A lift in our plate store runs on a profile rail, and this is the upright that carries the rail. Heights are from the deck's top, sideways sizes from the rail's centreline.

The rail is 15 mm wide and 540 mm long, from 14 to 554 mm, with 14 M3 screws at 40 mm pitch. Its carriage needs a hard stop at each end of the rail. A home sensor, M5 x 0.5 and 30 mm long, must look at the carriage from behind, at 41 mm height and 12.5 mm to the side away from the lead screw.

Below is a 10 mm deck, above an 8 mm crosspiece with its underside at 599 mm; both can be drilled. The crosspiece rests only on this column and a 20 x 30 mm post. The lead screw's motor lies against the deck's underside, from 12.8 mm to the side. The lift weighs 30 N, centred 133 mm to the side and 36 mm in front.

The lift's nut block passes 22 mm to the side. The hood is 48 mm behind the rail's back. 150 a year.

What matters is a straight seat for the rail and square ends. I saw 20 x 40 mm flat bar in 6061, then mill both ends and the seat in one set-up, to 599 mm.

The bar reaches 20 mm to each side, so the nut block passes with 2 mm to spare. The lift's weight bends it sideways with 30 x 133 = 4,000 N mm. The post can sway too, so I reckon the column's top as free. Even with the lift up there, that tilts the rail by at most 4,000 x 599 / (69,000 x 107,000) = 0.0003 rad, a tenth of a millimetre at a plate 300 mm to the side. Forwards, the weight is 36 + 9 = 45 mm from the bar's middle, and 30 x 45 = 1,350 N mm bends the bar across its 20 mm: 1,350 x 599 / (69,000 x 26,700) = 0.0004 rad, 0.06 mm at a plate 140 mm in front.

The seat is 1 mm deep and 15.1 mm wide, so its edges line the rail up before the M3 screws are tightened.

Two 6 mm holes, just beyond the rail's ends at 11 and 557 mm, take pressed pins as stops. The sensor screws through a tapped hole beside the seat. Each end has two M5 threads, so the column cannot twist. The lower two sit 12 mm away from the lead screw and 8 mm towards it, so their 8.5 mm screw heads clear its motor.

CAD program (CadQuery, mm):

```python
"""Column."""

import cadquery as cq

BASE_TOP = 119
DECK_T = 10
DECK_TOP = BASE_TOP + DECK_T
POST_X = 278
POST_T = 20
POST_H = 599
SEAT_H, RAIL_PLAY = 1, 0.1  # the rail's milled seat
COLUMN_X, COLUMN_Y, COLUMN_W, COLUMN_SCREWS, COLUMN_TOP_SCREWS = POST_X - SEAT_H, 116, 40, (-12, 8), (-13, 13)
LIFT_RAIL = (540, 15, 10, 40, 14, 3, 4.5)
RAIL_X, RAIL_Z = POST_X - POST_T / 2, 143
STOP_D = 6
STOP_Z = (RAIL_Z - STOP_D / 2, RAIL_Z + LIFT_RAIL[0] + STOP_D / 2)
LIFT_SENSOR = (COLUMN_Y - 12.5, 170)
THREAD_PITCH = {3: 0.5, 5: 0.8}


def rail_holes(rail):
    return [(k - (rail[4] - 1) / 2) * rail[3] for k in range(rail[4])]


def drill(body, face, points, d, depth):
    """Holes from a workplane whose normal looks into the material."""
    return body.copyWorkplane(face).pushPoints(points).circle(d / 2).cutBlind(depth)


def tap(body, face, points, m, depth):
    body = drill(body, face, points, m, depth)
    return drill(body, face, points, m - THREAD_PITCH[m], depth + 3 * THREAD_PITCH[m])


seat, w, low = RAIL_X - COLUMN_X, (LIFT_RAIL[1] + RAIL_PLAY) / 2, RAIL_Z - DECK_TOP

bottom = cq.Workplane("XY")
top = cq.Workplane(cq.Plane(origin=(0, 0, POST_H), xDir=(-1, 0, 0), normal=(0, 0, -1)))
rail_seat = cq.Workplane("YZ", origin=(seat, 0, 0))
side = cq.Workplane("YZ", origin=(-POST_T / 2, 0, 0))

column = cq.Workplane("XY").box(POST_T, COLUMN_W, POST_H, centered=(True, True, False))
column = column.cut(
    cq.Workplane("XY")
    .box(POST_T + seat, 2 * w, POST_H, centered=(False, True, False))
    .translate((-POST_T, 0, 0))
)
column = tap(column, bottom, [(0, y) for y in COLUMN_SCREWS], 5, 12)
column = tap(column, top, [(0, y) for y in COLUMN_TOP_SCREWS], 5, 14)
column = tap(column, rail_seat, [(0, low + LIFT_RAIL[0] / 2 + z) for z in rail_holes(LIFT_RAIL)], 3, 7.5)
column = drill(column, rail_seat, [(0, z - DECK_TOP) for z in STOP_Z], STOP_D, POST_T)
column = drill(column, side, [(LIFT_SENSOR[0] - COLUMN_Y, LIFT_SENSOR[1] - DECK_TOP)], 5, POST_T)  # tapped M5 x 0.5

result = column
```
